Design the front plate of an animatronic head's neck. It holds two upright neck angles parallel and gives owners M4 fixing points on a 10 mm grid.

- Datum: centreline and the top edge of the column below. The plate lies in the same plane as the column's front sheet.
- Neck angles: flat front legs behind the plate, with slots for M4 bolts 20 mm each side of centre. A bolt can sit up to 23 mm above the datum, or from 34 to 72 mm above it. Between those heights the slots are closed.
- Above: another flange in the same plane starts 66.5 mm up.
- Load: the head tips over at a 2 N side push, 134 mm above the datum.
- Used indoors, in full view. Ten a year.

The load is light: 2 N × 129 mm is about 260 N mm at the lowest bolts, or 6.5 N on angles bolted 40 mm apart. Flat 0.8 mm soft steel carries that in its own plane without flanges, so the plate is only laser-cut, tumbled and nickel-plated.

Five columns of holes at 10 mm pitch put the outer ones on the angles' bolts, 20 mm each side of centre. Six rows start 5 mm above the column. The row at 25 mm falls on the closed part of the slots, so the bolts use the rows at 5 and 35 mm. The 30 mm between them keeps each angle from swivelling.

The edge is 4.5 mm from the hole centres, which makes the plate 49 × 59 mm and leaves 0.5 mm to the column. With 5 mm the two edges would touch. The upper flange is 7 mm away.

Four holes take bolts; most of the other 26 are free for the owner.

The model, in CadQuery:

```python
"""Throat plate.

The origin is the centre of the lowest hole on the head's left, 20 mm from the centreline and 5 mm above the column.
x runs across, y up and z to the rear; z = 0 is the front face.
"""

import cadquery as cq

T = 0.8  # sheet
PITCH = 10
HOLE = 4.3
CORNER_R = 1
PLATE_ROWS = 5
THROAT_ROWS = 6
SERVO_MARGIN = 4.5  # from the outer holes' centres to the plate's edge
columns = PLATE_ROWS
rows = THROAT_ROWS
margin = SERVO_MARGIN

middle = ((columns - 1) * PITCH / 2, (rows - 1) * PITCH / 2)
plate = (
    cq.Workplane("XY")
    .center(*middle)
    .rect(2 * (middle[0] + margin), 2 * (middle[1] + margin))
    .extrude(T)
    .edges("|Z")
    .fillet(CORNER_R)
)
holes = (
    cq.Workplane("XY")
    .center(*middle)
    .rarray(PITCH, PITCH, columns, rows)
    .circle(HOLE / 2)
    .extrude(T)
)

result = plate.cut(holes)
```
